- Rear half of a slot die that lays a wet film 100 mm wide on a sheet just below its lips.
- Datum: lip edge at mid-length, in the parting plane.
- Feed half in front: 115 mm long, 37 mm high. M4 threads at ±7.5, ±37.5 and ±53.5 mm, 31 mm up, and at ±53.5 mm, 17 mm up. Sliding holes for 3 mm dowels at ±45.5 mm, 31 mm up.
- Between them: a 0.1 mm shim, open over 100 mm up to 24 mm.
- Bracket behind: pad 60 mm wide, 17.8 to 36.8 mm up. M5 threads at ±22.5 mm, 31 mm up; 4 mm pins at ±25 mm, 23 mm up, 6 mm proud; pockets for screw heads at ±7.5 mm, 31 mm up.
- Ink at up to 2.5 bar. Flow follows the cube of the slot's height, so the half must hardly bend.
- Taken apart and washed with solvent after each use.
- 150 a year.

This half is the flat wall of the slot and the die's tie to the machine. It is milled from 316, which stands solvents and daily washing. Parting face and lip are then ground and lapped, because an error of 0.001 mm is already 1 % of the slot.

At 12 mm thick, taken as a cantilever below the screw row with full pressure all over, it bends by 0.25 x 31⁴ / (8 x 193,000 x 144) = 0.001 mm.

The lip is 1 mm wide, and the back recedes from it over 12 mm of height. A 12 mm wide underside would sit in the liquid. The lowest screws, 17 mm up, still have flat metal under their heads.

- M4 screws enter from behind through 4.5 mm holes.
- The 3 mm dowels are pressed in here, so they stay put during washing.
- The seats for the bracket's 4 mm pins are 4.02 mm wide, so the die lifts off and returns to its place.

CAD program (FreeCAD, mm):

```python
"""Die back half."""

import FreeCAD as App
import Part
from FreeCAD import Vector

LEFT = Vector(-1, 0, 0)
RIGHT = Vector(1, 0, 0)
CLEAR = {3: 3.4, 4: 4.5, 5: 5.5, 6: 6.6}
LEAD_IN = 0.5
PIN_TIGHT = 0.02
LOCATING_PIN = (4, 12)
DIE_L, DIE_H, DIE_HALF_T, DIE_TAPER_H, LIP_LAND = 115, 37, 12, 12, 1
DIE_ROW_Z = 31
DIE_SCREWS = [(side * y, z) for side in (-1, 1) for y, z in ((7.5, DIE_ROW_Z), (37.5, DIE_ROW_Z), (53.5, DIE_ROW_Z), (53.5, 17))]
DIE_MOUNTS_Y = (-22.5, 22.5)
DIE_DOWELS_Y = (-45.5, 45.5)
DIE_DOWEL_D = 3
DIE_PINS = [(-25, 23), (25, 23)]  # after cleaning the die goes back on two pins


def drill(shape, places, way, d, depth):
    return shape.cut([Part.makeCylinder(d / 2, depth, Vector(*at), way) for at in places])


def pin_seats(shape, places, way, tight):
    """Reamed holes for locating pins, which stay in the tight ones."""
    d, length = LOCATING_PIN
    return drill(shape, places, way, *((d - PIN_TIGHT, length / 2) if tight else (d + PIN_TIGHT, length / 2 + LEAD_IN)))


def die_half(side):
    """The body of a half, on one side of its lapped parting face."""
    out = Vector(side, 0, 0)
    profile = [(0, 0), (side * LIP_LAND, 0), (side * DIE_HALF_T, DIE_TAPER_H), (side * DIE_HALF_T, DIE_H), (0, DIE_H), (0, 0)]
    wire = Part.makePolygon([Vector(x, DIE_L / 2, z) for x, z in profile])
    half = Part.Face(wire).extrude(Vector(0, -DIE_L, 0))
    half = drill(half, [(0, y, DIE_ROW_Z) for y in DIE_MOUNTS_Y], out, CLEAR[5], DIE_HALF_T)
    half = drill(half, [(0, y, DIE_ROW_Z) for y in DIE_DOWELS_Y], out, DIE_DOWEL_D - side * PIN_TIGHT, DIE_HALF_T)  # the dowels stay in the back half
    return half


half = die_half(1)
half = drill(half, [(0, y, z) for y, z in DIE_SCREWS], RIGHT, CLEAR[4], DIE_HALF_T)
half = pin_seats(half, [(DIE_HALF_T, y, z) for y, z in DIE_PINS], LEFT, tight=False)

result = half
Part.show(result)
```
